A 31 kg gearmotor hangs by its feet under a crane's carriage and drives the forks by a roller chain. Design what it hangs from. Datum is the motor's shaft axis. A carriage tube of S355 with a 6 mm wall runs parallel to it; the tube's upright face is 130 mm away and is flat and free from 82 to 258 mm above the axis. The motor's feet end 115 mm above the axis. They take four M12 bolts, 75 mm either side of the centre along the axis and 85 mm across it. The chain leaves away from the tube, rising at 47 degrees, 125 mm along the axis from the bolts' centre. It pulls 5.2 kN at most, on a 58 mm radius, in either strand. It needs about 20 mm of tightening. We build 100 a year.

One flat plate does it, welded by its edge to a pad on the tube's face, with the motor bolted up against its underside. Plate and pad are laser-cut from S355.

The plate is 210 mm wide and 245 mm long. With the pad's 10 mm it reaches 255 mm from the tube, so it covers all four bolts. Chain pull and torque bend it at its weld to the pad with about 1.15 kN·m, after the motor's weight is taken off. At 12 mm thick that gives 1,150,000 / (210 x 12² / 6) = 228 MPa. Across the two nearer bolt slots, 1.07 kN·m acts on a width of 182 mm and gives 246 MPa, 70% of yield. At 10 mm it would be about 350 MPa there, with no margin for the twist from the chain's 125 mm offset.

The tube's wall can't hold the plate without the pad. It is 6 mm thick and would take half the moment at its face, 1.18 kN·m, above the plate and half below: 590,000 / (210 x 6² / 6) = 468 MPa, 32% over its yield of 355 MPa. The pad is 250 x 160 x 10 mm, and is welded all round to the tube's face from 90 to 250 mm above the axis. Its upper and lower edges, 160 mm apart, take the moment as 1,180 / 160 = 7.4 kN each. The upper one is 129 mm from the plate's middle, so the pad sees up to 7,400 x 129 / (210 x 10² / 6) = 273 MPa, 77% of yield. The lower one also takes most of the chain's pull away from the tube, 5.2 x cos 47° x 129 / 160 = 2.9 kN, which makes 10.3 kN. The tube's wall carries these forces from the pad's edges to its corners, 20 mm at most: 10,300 x 20 / (250 x 6² / 6) = 137 MPa.

The plate is welded to the pad first. Its lower edge is bevelled to take its weld, which is ground flush, as the motor's feet come within 2.5 mm of the pad; the program draws that corner as it is after grinding. The weld on top is a fillet of 6 mm at most, as the bolts' washers come within 8 mm of the pad.

The bolt holes are slots, 14 mm wide, that let the motor slide by 30 mm in all, square to the tube. Along the chain that makes 30 x cos 47° = 20 mm, so no separate tensioner is needed. The bolts' grip alone holds 5.2 x cos 47° = 3.5 kN along the slots. A bare M12 head would bear on only 1.3 mm either side of a slot, so each gets a hardened washer, 24 mm across. Washer, plate, the motor's 18 mm feet and a nut make 2.5 + 12 + 18 + 10.8 = 43.3 mm, so the bolts are M12 x 50.

CAD program (FreeCAD, mm):

```python
"""Motor hanger. The motor slides in its slots to tension the drive chain.

x runs along the motor's shaft, y away from the tube; z = 0 is the plate's underside, 115 above the shaft's axis.
"""

import FreeCAD as App
import Part
from FreeCAD import Vector


def grid(us, vs):
    return [(u, v) for u in us for v in vs]


def pair(size):
    return (-size, size)


CLEAR = {3: 3.4, 4: 4.5, 5: 5.5, 6: 6.6, 8: 9, 10: 11, 12: 14, 16: 18, 20: 22}  # ISO 273 medium, with M12 and M16 rounded up by 0.5
CAR_W = 1250
SILL_W = 100
FORK_MOTOR_Y = -395
HANGER_T = 12
HANGER_BOLTS = grid(pair(75), pair(85))
HANGER_SLOT = 30
SILL_FACE = SILL_W - CAR_W / 2 - FORK_MOTOR_Y
HANGER_PAD_L, HANGER_PAD_T, HANGER_PAD_Z, HANGER_PAD_H = 250, 10, -25, 160  # takes the plate's moment to the corners of the tube


def slot(x, y):
    """A bolt's slot through the plate, lengthwise along y."""
    r = CLEAR[12] / 2
    y0, y1 = y - HANGER_SLOT / 2, y + HANGER_SLOT / 2
    a, b = Vector(x + r, y0, 0), Vector(x + r, y1, 0)
    c, d = Vector(x - r, y1, 0), Vector(x - r, y0, 0)
    wire = Part.Wire([
        Part.LineSegment(a, b).toShape(),
        Part.Arc(b, Vector(x, y1 + r, 0), c).toShape(),
        Part.LineSegment(c, d).toShape(),
        Part.Arc(d, Vector(x, y0 - r, 0), a).toShape(),
    ])
    return Part.Face(wire).extrude(Vector(0, 0, HANGER_T))


plate_y = SILL_FACE + HANGER_PAD_T
plate = Part.makeBox(210, 125 - plate_y, HANGER_T, Vector(-105, plate_y, 0))
plate = plate.cut([slot(x, y) for x, y in HANGER_BOLTS])

# The pad; the weld under the plate is ground flush with both
pad = Part.makeBox(HANGER_PAD_L, HANGER_PAD_T, HANGER_PAD_H, Vector(-HANGER_PAD_L / 2, SILL_FACE, HANGER_PAD_Z))

result = plate.fuse(pad).removeSplitter()
Part.show(result)
```
